We need forty wheels a year for a robot that runs in floor grooves. Datum: the axle's centreline and the outer face of the frame plate; distances count outwards from that face.

The groove's centre is at 2 mm. It is 4 mm wide, and its floor lies 15 mm below the axle. The sides are upright for the lowest 2 mm, then slope outwards. Nodes beside the lane begin at 8.2 mm, and the wheel can shift by its play in the groove.

The axle end is 2.97 mm in diameter and stops at 7 mm. It has a flat, 0.5 mm deep, over its last 4 mm. The tyre is an O-ring, 24 mm inside with a 2 mm cord, and should roll at 30 mm.

A wheel carries about 2 N, or 4 N when only two touch. The tyre slips at about 4 N × 15 mm = 0.06 N m, before the motor stalls. Wheels must come off for service.

A round part with a tyre groove, a hub and a true bore is a lathe job, here from 6061-T6 bar.

The disc is 3 mm wide, from 0.5 to 3.5 mm off the plate. That centres it on the groove with 0.5 mm of play on each side. It is 28 mm across. The tyre's round groove has a floor of 26.2 mm diameter, which stretches the 24 mm ring by 9% and holds it without glue.

The hub points outwards, as there is only 0.5 mm behind the disc. It is 8 mm across and 3.5 mm long, and ends flush with the axle at 7 mm. That is 1.2 mm short of the nodes, or 0.7 mm with the play used up.

An M2 thread crosses the hub 5.25 mm off the plate, over the axle's flat. A 3 mm set screw bears on the flat and ends level with the hub's surface. It passes the torque and lets the wheel come off. The 3 mm bore has a lead-in at each end.

The part in CadQuery (millimetres):

```python
"""Wheel, from the middle of the disc's inner face, which lies 0.5 mm off the frame plate; z points outwards along the axle."""

import cadquery as cq

M2 = 2
LEAD_IN = 0.3
TYRE_D, TYRE_CORD, TYRE_GRIP = 30, 2, 0.1  # a 24 x 2 O-ring, stretched by 9% and drawn a little into its groove
WHEEL_D, WHEEL_W, WHEEL_HUB_D, WHEEL_HUB_L = 28, 3, 8, 3.5
JOURNAL_D = 3
WHEEL_SET_Z = WHEEL_W + WHEEL_HUB_L / 2


def hub_bore(body, d, length, set_z, hub_d):
    """A reamed bore with a lead-in at each end, and the set screw's thread along x."""
    set_screw = cq.Workplane("YZ", origin=(0, 0, set_z)).circle(M2 / 2).extrude(hub_d)
    return (
        body.faces("<Z").workplane()
        .cskHole(d, d + 2 * LEAD_IN, 90, depth=length / 2)
        .faces(">Z").workplane()
        .cskHole(d, d + 2 * LEAD_IN, 90, depth=length / 2)
        .cut(set_screw)
    )


tyre = (
    cq.Workplane("XZ")
    .moveTo((TYRE_D - TYRE_CORD) / 2 + TYRE_GRIP, WHEEL_W / 2)
    .circle(TYRE_CORD / 2)
    .revolve(360, (0, 0, 0), (0, 1, 0))
)

wheel = (
    cq.Workplane("XY")
    .circle(WHEEL_D / 2)
    .extrude(WHEEL_W)
    .union(cq.Workplane("XY").circle(WHEEL_HUB_D / 2).extrude(WHEEL_W + WHEEL_HUB_L))
    .faces(">Z").edges().chamfer(LEAD_IN)
    .cut(tyre)
)

result = hub_bore(wheel, JOURNAL_D, WHEEL_W + WHEEL_HUB_L, WHEEL_SET_Z, WHEEL_HUB_D)
```
